Body of an inverted bench microscope. Sizes in mm; origin where the objective's axis meets the bench, y away from the user, z up.
- Stage on z 216: M4 at x ±28, y -100.5 and 92.
- Optics bar, 94 x 56, from below against z 23: 4 mm dowels at x ±42.5; M4 at x ±42.5, y ±21.
- Focus sleeve, 16 diameter, along x at y -52, z 55.5, seated on faces 104 apart.
- Head seat at y -171.3, z 245, facing 48° above horizontal, with 35 spigot.
- Camera flange, 45 diameter, facing back at y 152, z 89.
- Dimmer at right, y 115, z 50; jack behind, z 35.
- Bottom plate on z 6; covers on arm and back.
- A 62 x 45 carriage (x -37 to 25) rises through it by 10.5. It carries a lamp tube, 44 diameter, that runs back into the tower, with its axis at z 137.5, or 137.4 on the carriage's lower stop.
- Load: 1.5 kg specimens, 10 N pushes.
- 1,000 a year; product tooling €100,000 at most.

Stage, optics, focus drive and head must keep their places under hand pushes, so one hollow A356 casting joins base, sloping arm and rear tower. The stage rests on arm and tower, with its screws 192.5 mm apart.

The cavity runs through all three, and steel cores couldn't be drawn out of it. Splitting the frame would add a machined joint and a second die. I cast it in a gravity die round one sand core, which suits 1,000 a year. Walls are about 4 to 5 mm. The die opens sideways, so the roofs fall 1.5° from the middle. The open bottom and the windows in arm and tower support the core.

The focus pads carry 1 mm of stock and the optics lugs 1.5 mm, for milling. The pads also give the sleeve 9 mm of bore in each wall. The camera face has 1.5 mm, on a 44 mm round pad cast out to y 153.5. Without the pad, the tower's cast back would end about 0.4 mm short of y 152 at the top of the face, and the flange's upper edge wouldn't seat. The shelf opening leaves 1.5 mm along each side of the carriage, so its edges can stay as cast. The shelf's top is as cast too, and from y 52 to 62.5 the lamp tube comes down to z 115.4 above it. A shelf at z 115 would leave 0.4 mm, which is less than the casting can be trusted to hold, so I set its top at z 114, which leaves 1.4 mm. The outside is painted.

The model, in CadQuery:

```python
"""Frame."""

import cadquery as cq


def pos(x, y, z=0):
    return cq.Location(cq.Vector(x, y, z))


def rot(x, y, z):
    """Turns about x, then the new y, then the new z."""
    o = cq.Vector(0, 0, 0)
    return cq.Location(o, cq.Vector(1, 0, 0), x) * cq.Location(o, cq.Vector(0, 1, 0), y) * cq.Location(o, cq.Vector(0, 0, 1), z)


UP = rot(0, 0, 0)
DOWN = rot(180, 0, 0)
RIGHT = rot(0, 90, 0)
BACK = rot(-90, 0, 0)
FRONT = rot(90, 0, 0)
YZ = cq.Location(cq.Plane.named("YZ"))
PITCH = {2: 0.4, 2.5: 0.45, 3: 0.5, 4: 0.7}
DOWEL = 0.02  # a pin's hole is reamed so much under if it is pressed, and over if it slips in


def spots(xs, ys, zs, facing=UP):
    """Places on a grid, each with its z pointing out of the work."""
    return [pos(x, y, z) * facing for x in xs for y in ys for z in zs]


def sunk(places, depth):
    return [p * pos(0, 0, -depth) for p in places]


def moved(frame, places):
    return [frame * p for p in places]


WALL, FOOT_H, PLATE_T = 4, 4.5, 1.5  # wall and bottom plate
RIM_Z, SHELF_Z, STAGE_Z, TOWER_Z = FOOT_H + PLATE_T, 116, 216, 222
BASE = [(0, [(48.5, -109), (53.5, 100)], 5, 1), (120, [(44, -97.5), (45, 100)], 5, 1)]
LEDGE = STAGE_Z + 1
LOWER_ARM = [(0, [(51.5, -22), (54.5, 50)], 14, 4), (117, [(47, -95), (48, -21)], 13, 5), (LEDGE, [(39, -169), (39, -97)], 13, 5)]
UPPER_ARM = [(LEDGE, [(39, -169), (39, -117)], 13, 9), (277, [(30, -213.4), (32, -174)], 13, 9)]
ARM_ROOM = [(-12, [(47, -8), (48, 48)], 4, 4), (117, [(42, -89.5), (43, -27)], 1, 5), (204, [(35.5, -154), (35.5, -92)], 1, 5),
            (211, [(35, -159), (35, -119)], 1, 7), (250, [(30, -188), (31, -155)], 1, 9)]
TOWER = [(0, [(51.5, 35), (65.5, 87), (64, 156)], 1.5, 5), (70, [(51, 60), (63.5, 99), (58.5, 150)], 1.5, 5),
         (150, [(48.5, 79.5), (59, 105), (53, 143.5)], 1.5, 5), (228, [(46, 85.5), (54, 108.5), (48, 137.5)], 1.5, 5)]
HEEL = [(0, [(61, 78), (76.5, 185)], 1, 3), (68, [(55, 110), (56.5, 148.5)], 1, 3)]
TOE_Y = 180
WELL = (-38.5, 26.5, -24, 24)  # opening in the shelf, which the carriage fills: x0, x1, y0, y1
NICHE = [(0, SHELF_Z - 1.8), (0, 165), (-37, 165), (-37, 130), (WELL[2], SHELF_Z - 1.8)]  # (y, z) of the notch in the arm's back
NICHE_WALL = [(-20, 110), (-20, 150), (-41, 150), (-41, 128.5), (-25, 110)]
ARM_SEAT = pos(0, -95, 117) * rot(126.5, 0, 0)
ARM_COVER = (130, 42.5, 34.5, 10.5)  # length, half widths at its foot and head, crown
ARM_SCREWS = spots((-35.5, 35.5), [14], [2]) + spots((-27.5, 27.5), [121], [2])
REAR_SEAT = pos(0, 150, 70) * rot(-85.5, 0, 180)
REAR_COVER = (140, 50, 41, 7)
REAR_SCREWS = spots((-41, 41), [10], [2]) + spots((-34, 34), [131], [2])
PORT = pos(0, 152, 89) * BACK
PORT_D = 45
PORT_L = 19
PORT_BOSS = 19
PORT_SCREWS = [rot(0, 0, a) * pos(18.25, 0, PORT_L) for a in (30, 150, 270)]
DIMMER = pos(58.5, 115, 50) * RIGHT * rot(0, 0, 90)
JACK = pos(0, 164, 35) * BACK
PLATE_SCREWS = spots((-40, 40), [-78], [FOOT_H], DOWN) + spots((-45, 45), [42], [FOOT_H], DOWN) + spots((-62, 62), [140], [FOOT_H], DOWN)
TUBE_ANGLE, HEAD_Y, HEAD_Z = 48, -174, 248
OPTICS_Y = 28
OPTICS_Z = 23
LIGHT_TUBE = 20
BAR_X, BAR_T = 47, 16
BAR_SCREWS, BAR_PINS = spots((-42.5, 42.5), (-21, 21), [OPTICS_Z - BAR_T], DOWN), spots((-42.5, 42.5), [0], [OPTICS_Z], DOWN)
LIFT = 10.5
FOCUS_Y = -52
FOCUS_Z = 55.5
PAD_X = 52
SLEEVE_D = 16
FOCUS = pos(0, FOCUS_Y, FOCUS_Z) * RIGHT
SLEEVE_KEY = pos(0, 8.6, PAD_X)
BLOCK_Y = 22.5
LAMP_Z = 137.5
LAMP, LAMP_D = pos(0, BLOCK_Y, LAMP_Z) * BACK, 44
STAGE = pos(0, 0, STAGE_Z)
BASE_T = 6
BASE_FRONT, BASE_BACK = -106, 98
BASE_SCREWS = spots((-28, 28), (BASE_FRONT + 5.5, BASE_BACK - 6), [BASE_T])
STOP_W = 14
HEAD = pos(0, HEAD_Y, HEAD_Z) * rot(90 - TUBE_ANGLE, 0, 0)
HEAD_PLATE, HEAD_BOSS = (-28, 28, -14, 18), 35
HEAD_SCREWS = spots((-23.5, 23.5), [13.5], [2])
KNUCKLE_R = 19


def joined(bodies):
    first, *rest = bodies
    for body in rest:
        first = first.union(body)
    return first


def rounds(*steps, at=UP):
    """Cylinders (d, z0, z1) on the z axis of a place."""
    return joined([cq.Workplane(cq.Plane(at)).workplane(offset=z0).circle(d / 2).extrude(z1 - z0) for d, z0, z1 in steps])


def block(x0, x1, y0, y1, z0, z1, r=0, at=UP):
    return prism([(x0, y0), (x1, y0), (x1, y1), (x0, y1)], z0, z1, r, at)


def prism(corners, z0, z1, r=0, at=UP):
    plane = cq.Plane(at)
    body = cq.Workplane(plane).workplane(offset=z0).polyline(corners).close().extrude(z1 - z0)
    if r:
        body = body.edges(cq.selectors.ParallelDirSelector(plane.zDir)).fillet(r)
    return body


def slot(length, width, z0, z1, at=UP):
    return cq.Workplane(cq.Plane(at)).workplane(offset=z0).slot2D(length, width).extrude(z1 - z0)


def holes(places, d, depth, above=0):
    return joined([rounds((d, -depth, above), at=p) for p in places])


def tapped(places, d, depth):
    """Blind threads, drilled two pitches deeper."""
    return holes(places, d, depth).union(holes(places, d - PITCH[d], depth + 2 * PITCH[d]))


def section(z, side, front, back, radii, wall=0):
    side = [(x - wall, y + wall * ((k == 0) - (k == len(side) - 1))) for k, (x, y) in enumerate(side)]
    (x0, y0), (x1, y1) = side[0], side[-1]
    outline = cq.Workplane("XY", origin=(0, 0, z)).moveTo(x0, y0)
    for x, y in side[1:]:
        outline = outline.lineTo(x, y)
    outline = outline.threePointArc((0, y1 + (1 if wall else back)), (-x1, y1))
    for x, y in side[-2::-1]:
        outline = outline.lineTo(-x, y)
    outline = outline.threePointArc((0, y0 - front), (x0, y0)).wire()
    face = cq.Face.makeFromWires(outline.val())
    for end, radius in zip(("<Y", ">Y"), radii):
        face = face.fillet2D(radius, cq.Workplane(obj=face).vertices(end).vals())
    return face.outerWire()


def lofted(rows, radii, wall=0, ruled=True):
    return cq.Workplane(obj=cq.Solid.makeLoft([section(*row, radii, wall) for row in rows], ruled))


def gable(at, y0=-250, y1=250):
    """All that lies over a roof that falls by the die's draft to both sides of x = 0."""
    return prism([(0, 0), (100, -2.6), (100, 60), (-100, 60), (-100, -2.6)], -y1, -y0, at=at * FRONT)


def frame_outside():
    tower = (
        lofted(TOWER, (3, 8), ruled=False)
        .cut(gable(pos(0, 0, TOWER_Z)))
        .edges()
        .filter(lambda e: e.Center().z > TOWER_Z - 2 and abs(e.Center().x) > 1)
        .fillet(2.5)
    )
    return (
        tower
        .union(lofted(BASE, (8, 8)).cut(gable(pos(0, 0, SHELF_Z - 2))))  # the lamp tube comes down to z 115.4
        .union(lofted(LOWER_ARM, (3, 6)))
        .union(lofted(UPPER_ARM, (3, 6)))
        .union(lofted(HEEL, (3, 6)).cut(gable(pos(0, TOE_Y + 1, 0) * BACK)))
        .union(rounds((36, -PAD_X - 1, PAD_X + 1), at=FOCUS))
        .union(rounds((PORT_D, -3, 1.5), at=PORT))  # stock for the camera face; the rear cover's seat trims it to 44
    )


def frame_room():
    """The hollow with its windows, which one sand core forms"""
    room = (
        lofted(BASE, (4, 4), WALL).cut(gable(pos(0, 0, SHELF_Z - 2 - WALL)))
        .union(lofted(ARM_ROOM, (4, 4)).cut(gable(HEAD * pos(0, 0, -13))))
        .union(lofted(TOWER, (3, 4), WALL, ruled=False).cut(gable(pos(0, 0, TOWER_Z - WALL))))
        .union(lofted(HEEL, (3, 3), WALL + 1))
        .union(rounds((27, -90, -8), at=HEAD))
        .cut(block(-60, 60, 80, BASE_BACK + 4, STAGE_Z - WALL, 240))
        .cut(rounds((24, -WALL, 15), at=JACK))
        .cut(rounds((44, -10, 5), at=PORT))
        .union(rounds((16, -5, 12), (28, -15, -5), at=PORT))
        .cut(block(-14, 14, -22, 14, 0, 15, 5, DIMMER))
        .union(rounds((22, -8, 0), at=DIMMER))
        .union(rounds((20, -15, -WALL), (10, -WALL, 1.5), (15.5, 1.5, 22), at=JACK))
    )
    for s in (-1, 1):
        room = room.cut(rounds((27, s * 43, s * 60), at=FOCUS))
    for screws, z0, z1 in ((PLATE_SCREWS, -15, RIM_Z + 10), (BAR_SCREWS + BAR_PINS, OPTICS_Z - 1.5, OPTICS_Z + 8), (BASE_SCREWS, STAGE_Z - 11, STAGE_Z)):
        for x, y, _ in (p.toTuple()[0] for p in screws):
            room = room.cut(slot(25, 9, z0, z1, pos(x + 8 * x / abs(x), y)))
    return (
        room
        .cut(prism(NICHE_WALL, -50, 50, at=YZ))
        .union(prism(NICHE, WELL[0], -WELL[0], at=YZ))
        .union(block(*WELL, 95, 165, 3))
        .union(slot(LAMP_D + 4 + LIFT, LAMP_D + 4, 40, 75, LAMP * pos(0, -LIFT / 2) * rot(0, 0, 90)))
        .union(prism([(-28, 24), (0, 22), (28, 24), (22, 112), (0, 114), (-22, 112)], -8, 25, 5, ARM_SEAT))
        .union(prism([(-32, 45), (0, 43), (32, 45), (28, 126), (0, 128), (-28, 126)], -10, 20, 5, REAR_SEAT))
    )


def make_frame():
    rear_cut = block(-80, 80, 0, REAR_COVER[0], 0, 30, at=REAR_SEAT).cut(
        slot(2 * PORT_BOSS + PORT_D - 1, PORT_D - 1, -1, 31, REAR_SEAT * rot(0, 0, 90))
    )
    return (
        frame_outside()
        .cut(frame_room())
        .cut(block(-99, 99, -150, 200, -20, RIM_Z))
        .cut(block(-60, 60, -60, 60, 0, 60, at=HEAD))
        .cut(block(-80, 80, BASE_FRONT - 0.5, BASE_BACK + 0.5, STAGE_Z, 240))
        .cut(block(-70, 70, 0, ARM_COVER[0], 0, 30, at=ARM_SEAT))
        .cut(rear_cut)
        .cut(holes([PORT], PORT_D + 1, 0, 10))
        .cut(holes([PORT], LIGHT_TUBE + 1, 14))
        .cut(block(-STOP_W, STOP_W, 80, BASE_BACK + 6, TOWER_Z - 1, 240, 6.1))  # room for the stage stop
        .cut(block(-BAR_X - 0.5, BAR_X + 0.5, -OPTICS_Y - 1, OPTICS_Y + 1, RIM_Z, OPTICS_Z, 4.5))
        .cut(block(*HEAD_PLATE, -4, 1, 4.5, HEAD))
        .cut(rounds((2 * KNUCKLE_R, -4, 1), (HEAD_BOSS, -16, 0), at=HEAD))
        .cut(rounds((SLEEVE_D, -60, 60), (38, PAD_X, 60), (38, -60, -PAD_X), at=FOCUS))
        .cut(holes([FOCUS * SLEEVE_KEY], 3 - DOWEL, 10))
        .cut(holes(BAR_PINS, 4 + DOWEL, 10))
        .cut(rounds((7.3, -1, 10), (21, WALL, 15), at=DIMMER))
        .cut(rounds((3, -1, 10), at=DIMMER * pos(7.8, 0)))
        .cut(rounds((12.2, -6, 0), (18, 0, 15), at=JACK))
        .cut(tapped(sunk(PLATE_SCREWS, PLATE_T), 3, 6))
        .cut(holes(sunk(BAR_SCREWS, BAR_T), 4, 10))
        .cut(tapped(moved(STAGE, sunk(BASE_SCREWS, BASE_T)), 4, 7.5))
        .cut(tapped(moved(HEAD, sunk(HEAD_SCREWS, 6)), 3, 6.5))
        .cut(tapped(moved(PORT, sunk(PORT_SCREWS, PORT_L)), 3, 6))
        .cut(holes(moved(ARM_SEAT, sunk(ARM_SCREWS, 2)) + moved(REAR_SEAT, sunk(REAR_SCREWS, 2)), 3, 6))
    )


result = make_frame()
```
